Body-side half of the folding joint in a drone's arm. Lengths run inboard from the joint's face.

- Arm: a round spigot of 39.7 mm, from 14 to 53 mm inboard. The socket stays on it for good.
- Locking sleeve: internal thread M50 x 1.5, from 10 to 20 mm inboard.
- Hinge: a vertical 5 mm dowel pin, 22 mm long, in the plane of the face and 17 mm to one side. It is tight in this half. The other half's tongue and its washers need a 12.1 mm gap.
- The joint swings 115 degrees and needs a stop there; the other half has the same outline, 48 mm across.
- Leads and a hose, together 19 mm across, pass through the middle.
- Load when locked: 67 N m of vertical bending.
- 7,200 a year, outdoors, among crop chemicals.

Nearly every surface is round about the arm's axis, so the socket is turned from 6061 bar and threaded; fork, ear and slit are milled afterwards.

The 40 mm bore leaves 0.3 mm on the diameter for adhesive. Two M3 screws key the spigot from the sides, where vertical bending strains it least. A slit and a pinch ear with one M3 screw close the mouth.

The fork's lugs are 4.95 mm thick, and their 4.98 mm holes grip the dowel. On the pin's side the face is cut back by 11 mm: the rim lies 7 mm beyond the pin, and 7 x tan 57.5° = 11, so the two halves meet at 115 degrees. Opposite the pin, a curved pocket 11 mm deep takes out weight and leaves the rim to bear. The 21 mm cable bore passes the leads and the hose with 2 mm to spare. When the arm folds they bend over the bore's edges and the lugs' ends, and would chafe through on sharp ones. A flare toward the lugs' tips wouldn't help: it would end 13 mm from the axis, the lugs begin at 13.4 mm, and the mill takes away all the metal between. So the bore widens to 23.6 mm at the depth of the cut-back, where its edge is then a full ring, and its edges there and at the face are rounded to 1 mm, as are the lugs' ends. The two edges where the cut-back begins run along the leads, 2.3 mm clear of them. The pocket starts 14 mm from the axis, which leaves a wall of 2.2 mm beside the bore.

The other half bends the leads in the same way. Its designer is asked to round its bore's edges at the hinge end and its tongue's end to 1 mm too.

CAD program (CadQuery, mm):

```python
"""Inner socket. The joint's face is at z = 0; z points outboard, so lengths inboard are negative, and y points up."""

import math
import cadquery as cq

ARM_D = 40
LEAD_IN = 0.5
CLEAR = {3: 3.4, 4: 4.5, 5: 5.5}    # ISO 273 clearance holes
PIN_D, PIN_L, PIN_OFFSET = 5, 22, 17
FOLD_ANGLE = 115                    # the sockets' cut-back edges meet here, two degrees before the motor mount would meet the next arm
BARREL_D, KNUCKLE_D, CABLE_BORE = 43.6, 48, 21
CABLE_MOUTH, CABLE_ROUND = 23.6, 1  # the bore widens at the cut-back's depth, so that its edge there is a full ring; the leads bend over rounded edges
INNER_MOUTH = -53
INNER_FLOOR = -14
LUG_TIP, LUG_X, FACE_X, FORK_GAP = 5, 12, 5, 12.1
POCKET_R, POCKET_W, POCKET_ARC, POCKET_DEPTH = 17.5, 7, 160, 11      # lightens each socket's face opposite the pin; the rim bears
PIN_PRESS = PIN_D - 0.02
CUTBACK = round((KNUCKLE_D / 2 - PIN_OFFSET) * math.tan(math.radians(FOLD_ANGLE / 2)), 1)
LOCK_D = 50
LOCK_END = -11.5
EAR_D, EAR_L, EAR_W, EAR_SCREW_R = 60, 8, 10, 25.5
SLIT_W, SLIT_SAW_D, SLIT_SAW_Y, SLIT_END = 1, 40, -37, -40
DOG_AT = -38                        # flush screws that key the tubes
SLEEVE_FROM = -20


def profile(*points):
    """Half section of a round piece, as (diameter, z)."""
    return cq.Workplane("XZ").polyline([(d / 2, z) for d, z in points]).close()


def polar(r, angle):
    return r * math.cos(math.radians(angle)), r * math.sin(math.radians(angle))


def knuckle_pocket():
    inner, outer = POCKET_R - POCKET_W / 2, POCKET_R + POCKET_W / 2
    start, end = 180 - POCKET_ARC / 2, 180 + POCKET_ARC / 2
    return (
        cq.Workplane("XY")
        .moveTo(*polar(outer, start))
        .threePointArc(polar(outer, 180), polar(outer, end))
        .tangentArcPoint(polar(inner, end), relative=False)
        .threePointArc(polar(inner, 180), polar(inner, start))
        .tangentArcPoint(polar(outer, start), relative=False)
        .close()
    )


def knuckle_cut(lugs):
    """What the mill takes from a socket's hinge end (toward +z): all but the lugs down to the split, deeper on the pin's side, and the pocket."""
    cut = (
        cq.Workplane("XY")
        .box(2 * KNUCKLE_D, 2 * KNUCKLE_D, LUG_TIP, centered=(True, True, False))
        .union(
            cq.Workplane("XY", origin=(FACE_X, 0, -CUTBACK))
            .box(KNUCKLE_D, 2 * KNUCKLE_D, CUTBACK, centered=(False, True, False))
        )
        .union(knuckle_pocket().extrude(-POCKET_DEPTH))
    )
    for y, width in lugs:
        cut = cut.cut(
            cq.Workplane("XY", origin=(LUG_X, y, 0))
            .box(KNUCKLE_D / 2, width, 4 * CUTBACK, centered=(False, True, True))
        )
    return cut


def is_lead_edge(edge):
    """The edges that the leads bend over: the bore's, at the cut-back's depth and at the face, and those of the lugs' ends."""
    z = edge.Center().z
    if edge.geomType() == "CIRCLE":
        return any(
            abs(edge.radius() - d / 2) < 0.01 and abs(z - ring_z) < 0.01
            for d, ring_z in ((CABLE_BORE, -CUTBACK), (CABLE_MOUTH, 0))
        )
    return all(abs(p.x - LUG_X) < 0.01 for p in (edge.startPoint(), edge.endPoint())) and z > 1 - CUTBACK


bore, c = ARM_D, LEAD_IN
lug = (PIN_L - FORK_GAP) / 2

socket = profile(
    (bore + 2 * c, INNER_MOUTH), (BARREL_D, INNER_MOUTH), (BARREL_D, SLEEVE_FROM), (LOCK_D, SLEEVE_FROM), (LOCK_D, LOCK_END - 1),
    (KNUCKLE_D, LOCK_END), (KNUCKLE_D, LUG_TIP - 2), (KNUCKLE_D - 4, LUG_TIP), (CABLE_MOUTH, LUG_TIP), (CABLE_MOUTH, -CUTBACK),
    (CABLE_BORE, -CUTBACK), (CABLE_BORE, INNER_FLOOR + c), (CABLE_BORE + 2 * c, INNER_FLOOR), (bore, INNER_FLOOR), (bore, INNER_MOUTH + c),
).revolve(360, (0, 0, 0), (0, 1, 0))

# pinch ear under the mouth
mouth = cq.Workplane("XY", origin=(0, 0, INNER_MOUTH))
ear = (
    mouth.circle(EAR_D / 2).extrude(EAR_L)
    .intersect(mouth.center(0, -EAR_D / 2).rect(EAR_W, EAR_D).extrude(EAR_L))
    .union(mouth.circle(BARREL_D / 2).extrude(EAR_L))
)
ear = ear.edges("|Z").sort(lambda e: e.Center().y)[2:4].fillet(2.6)
ear = ear.cut(mouth.circle(BARREL_D / 2 - 1).extrude(EAR_L))

socket = (
    socket.union(ear)
    .cut(knuckle_cut([(side * (FORK_GAP + lug) / 2, lug) for side in (-1, 1)]))
    .edges().filter(is_lead_edge).fillet(CABLE_ROUND)
)

slit = (
    cq.Workplane("YZ")
    .center(SLIT_SAW_Y, SLIT_END - SLIT_SAW_D / 2)
    .slot2D(2 * SLIT_SAW_D, SLIT_SAW_D, 90)
    .extrude(SLIT_W / 2, both=True)
)
pin = cq.Workplane("XZ").center(PIN_OFFSET, 0).circle(PIN_PRESS / 2).extrude(PIN_L / 2 + 1, both=True)
ear_screw = cq.Workplane("YZ", origin=(EAR_W / 2, -EAR_SCREW_R, INNER_MOUTH + EAR_L / 2))
dogs = cq.Workplane("YZ", origin=(0, 0, DOG_AT))

result = (
    socket.cut(slit)
    .cut(pin)
    .cut(ear_screw.circle(CLEAR[3] / 2).extrude(-EAR_W / 2))
    .cut(ear_screw.circle(3 / 2).extrude(-(EAR_W + 2)))      # M3
    .cut(dogs.circle(3 / 2).extrude(BARREL_D / 2, both=True))      # M3
)
```
